Design the piece that turns the open top of a square silica tube into a seat for a round stopper. Datum: the tube's top face and its axis.

The tube is 12.5 mm square outside and 10 mm square inside. The finished cell must end 5 mm above the datum and stay flush with the tube's sides. The PTFE stopper is a cone tapering 1:10 on the diameter, 8.82 mm at the datum and 9.32 mm at 5 mm up, with its lowest 0.5 mm chamfered. Seated there, it should be 0.02 mm larger than its hole all the way up. It then presses on the wall with about 1 MPa.

A pipette tip 7 mm across has to pass. Solvents such as acetone and hexane wet the part, at 5 to 60 °C, and users pick the cell up by it. The stopper lies loose while the cell heats or cools, and is seated at the working temperature. Quantity: 5,000 a year.

The part is fused to a silica tube, so it is fused silica too: 12.5 mm square and 5 mm high. It is diced from plate and core-drilled, then the cone is ground with a diamond tool, which suits a through hole that widens upward.

Taking 0.02 mm off the stopper's cone gives a socket from 8.8 to 9.3 mm. A 0.5 mm lead-in at 30 degrees opens the rim to about 9.8 mm and guides the stopper in. A 0.2 mm bevel protects the throat from chipping. It reaches 9.22 mm at the underside, so 0.39 mm of ceiling remains before the tube's inner wall and the seam is untouched. The narrowest point is 8.82 mm, clear of the pipette.

At the top of the contact the wall is 1.625 mm, thick for a bore of 4.625 mm radius. Taken as a round ring, it sees a hoop stress of 1 x (6.25² + 4.625²)/(6.25² - 4.625²) = 3.4 MPa at the bore, under the 7 MPa I allow. That holds only if the stopper is seated at the working temperature. Seated at 20 °C and heated to 60 °C, the PTFE would grow by about 9.05 x 0.00012 x 40 = 0.04 mm, four times the 0.01 mm of squeeze that makes the 1 MPa once the roughness has bedded in, and take the silica well past 7 MPa. The upright and top outer edges are bevelled 0.2 mm; the bottom ones stay sharp for the seam.

The model, in build123d:

```python
"""Top block."""

from math import radians, tan
from build123d import *

SIDE = 12.5
BLOCK_H = 5
BEVEL = 0.2  # on the cell's outer edges and the socket's throat, against chipping
TAPER = 1 / 10  # on the diameter; it takes up the scatter of both cones
SOCKET_D = 9.3  # at the block's top face
THROAT_D = SOCKET_D - TAPER * BLOCK_H
LEAD_IN = 0.5  # length of the lead-ins on the socket's rim and the stopper's tip
LEAD_ANGLE = 30
LEAD_STEP = LEAD_IN * tan(radians(LEAD_ANGLE))


def socket_profile():
    """Radius and height of the socket's wall, from the bevelled throat to the rim."""
    throat_r = (THROAT_D + TAPER * BEVEL) / 2
    seat_r = (SOCKET_D - TAPER * LEAD_IN) / 2
    return [(throat_r + BEVEL, 0), (throat_r, BEVEL), (seat_r, BLOCK_H - LEAD_IN), (seat_r + LEAD_STEP, BLOCK_H)]


with BuildPart() as block:
    with BuildSketch():
        Rectangle(SIDE, SIDE)
    extrude(amount=BLOCK_H)
    chamfer(block.edges().filter_by(Axis.Z) + block.edges().group_by(Axis.Z)[-1], BEVEL)
    with BuildSketch(Plane.XZ):
        Polygon((0, 0), *socket_profile(), (0, BLOCK_H), align=None)
    revolve(axis=Axis.Z, mode=Mode.SUBTRACT)

result = block.part
```
